A handwheel on a pneumatic handling unit sets the machine sideways. This shaft carries the wheel and passes its torque to a flexible shaft.

Positions run along the axis from the outer face of the first bush, positive toward the wheel.

- Two flanged sintered bushes, bore 12.7 mm, at 0 to 25 and 103.8 to 128.8 mm.
- Flexible shaft's coupling: bore 12.7 mm, mouth at -6, bottom at -29 mm; radial M6 set screw at -17 mm.
- Handwheel hub: bore 12.7 mm, from 129 to 149 mm; radial M6 set screw at 139 mm, on the same side.
- Torque up to 14 N m, from a hand on a handle 68 mm off the axis. The middle of the handle's grip is at about 193 mm.
- Slow turning by hand, in a dry hall.
- 12 a year.

Both hubs and both bushes have the same bore, so one plain diameter serves from end to end. It is 12.66 mm, which leaves 0.04 mm to run in the bushes and to slide into the hubs. The length of 177 mm fills the wheel hub and stops 1 mm short of the coupling's bottom.

At 14 N m the hand pushes with 14/0.068 = 206 N. About 64 mm outside the bush this bends the shaft with 13.2 N m, or 66 MPa, and torsion adds 35 MPa. Toughened 42CrMo4 carries that easily.

Each set screw lands on a flat 14 mm long and about 1 mm deep. The flat gives the screw a seat against turning, and keeps its burr below the running diameter so that the shaft can still be drawn out through the bushes. Both flats are milled on one side. The shaft is faced and chamfered from bar and ground last.

CAD program (CadQuery, mm):

```python
"""Wheel shaft, along z from its end in the flexible shaft's coupling, which lies at -28 in the brief.

The constants in X are places on the machine, where the brief's zero lies at 346."""

import cadquery as cq

LEAD = 0.5  # lead-in of seats and shaft ends
PLAY = 0.04  # running and slip fits, on the diameter
HUB_X = 475
HUB_L = 20
WHEEL_SHAFT_D, WHEEL_SHAFT_X = 12.7, (318, 495)
FLAT_DEPTH, FLAT_L = 1, 14  # flats for set screws
FLEX_X = (69.2, 340)
SET_SCREW_X = (FLEX_X[0] + 11, FLEX_X[1] - 11, HUB_X + HUB_L / 2)


def flat(d, z):
    """A seat for a screw on the +x side of a shaft along z."""
    return (
        cq.Workplane("XY")
        .box(d / 2 + FLAT_DEPTH, 2 * d, FLAT_L, centered=(False, True, True))
        .translate((d / 2 - FLAT_DEPTH, 0, z))
    )


start, end = WHEEL_SHAFT_X
shaft = (
    cq.Workplane("XY")
    .circle((WHEEL_SHAFT_D - PLAY) / 2)
    .extrude(end - start)
    .faces("<Z or >Z")
    .edges()
    .chamfer(LEAD)
)
for x in SET_SCREW_X[1:]:
    shaft = shaft.cut(flat(WHEEL_SHAFT_D, x - start))

result = shaft
```
